This panel closes the top of a wooden base and carries a metre-high, 3.7 kg musical instrument. It rests on four walls 12 mm thick, whose outside measures 510 by 450 mm. From the panel's centre, with x to the right and y to the back, the instrument's three plastic toes have 3.3 mm screw pilots at (-140, -70), (84, -70) and (-28, 173) mm, open downwards and 14 mm deep. Five cables pass at (-5, 8) mm through a rubber grommet made for a 36 mm hole. A 20 N push at the instrument's top can pull one toe upwards with about 90 N. It is used indoors, in full view, and 2 are needed a year.

The panel must hold screws, resist a 90 N pull at one toe and look finished. Birch plywood 12 mm thick does this, and routing cuts outline and holes without tooling.

The toes are screwed from below, so their screws don't show on top. Their holes are 5.5 mm for 4.2 mm screws, which leaves 0.65 mm all round for the toes' tolerance. A 12 mm washer under each head spreads 90 N over about 89 mm², or 1 MPa on the wood. A 25 mm screw passes washer and panel and still has 12 mm in the toe.

Eight countersunk 3 mm wood screws hold the panel to the walls. They stand 6 mm in from the edge, on the middle of the 12 mm walls, and 65 mm from the corners. The 36 mm cable hole is plain, since the grommet grips it by squeeze alone.

The part in FreeCAD (millimetres):

```python
"""Plinth top."""

import FreeCAD as App
import Part
from FreeCAD import Vector

LEFT, RIGHT = -1, 1
SIDES = (LEFT, RIGHT)
PLINTH_W, PLINTH_D, PLY = 510, 450, 12
PLINTH_X, PLINTH_Y = 28, 44  # the panel's middle, from the lower end of the instrument's mast
EDGE_SCREW_IN = 65
WOOD_D = 3
WOOD_CLEAR = 3.2
CABLE_HOLE_D, CABLE_HOLE_AT = 36, (23, 52)
M5_CLEAR = 5.5
FRONT_TOE, REAR_TOE = (112, -26), (0, 217)  # from the mast's lower end, like CABLE_HOLE_AT
DOWN = Vector(0, 0, -1)


def corners(w, h):
    return [(x * w / 2, y * h / 2) for x in SIDES for y in SIDES]


EDGE_SCREWS = corners(PLINTH_W - 2 * EDGE_SCREW_IN, PLINTH_D - PLY) + corners(PLINTH_W - PLY, PLINTH_D - 2 * EDGE_SCREW_IN)
CABLE_HOLE = (CABLE_HOLE_AT[0] - PLINTH_X, CABLE_HOLE_AT[1] - PLINTH_Y)
FRONT_TOES = [(s * FRONT_TOE[0], FRONT_TOE[1]) for s in SIDES]
TOE_HOLES = [(x - PLINTH_X, y - PLINTH_Y) for x, y in FRONT_TOES + [REAR_TOE]]


def hole(x, y, d):
    return Part.makeCylinder(d / 2, PLY, Vector(x, y, 0), DOWN)


def screwed_panel(w, h, screws):
    """A plywood panel, outer face on z = 0, with countersunk holes."""
    panel = Part.makeBox(w, h, PLY, Vector(-w / 2, -h / 2, -PLY))
    for x, y in screws:
        panel = panel.cut(hole(x, y, WOOD_CLEAR))
        panel = panel.cut(Part.makeCone(WOOD_D, 0, WOOD_D, Vector(x, y, 0), DOWN))
    return panel


top = screwed_panel(PLINTH_W, PLINTH_D, EDGE_SCREWS)
top = top.cut(hole(*CABLE_HOLE, CABLE_HOLE_D))
for x, y in TOE_HOLES:
    top = top.cut(hole(x, y, M5_CLEAR))

result = top
Part.show(result)
```
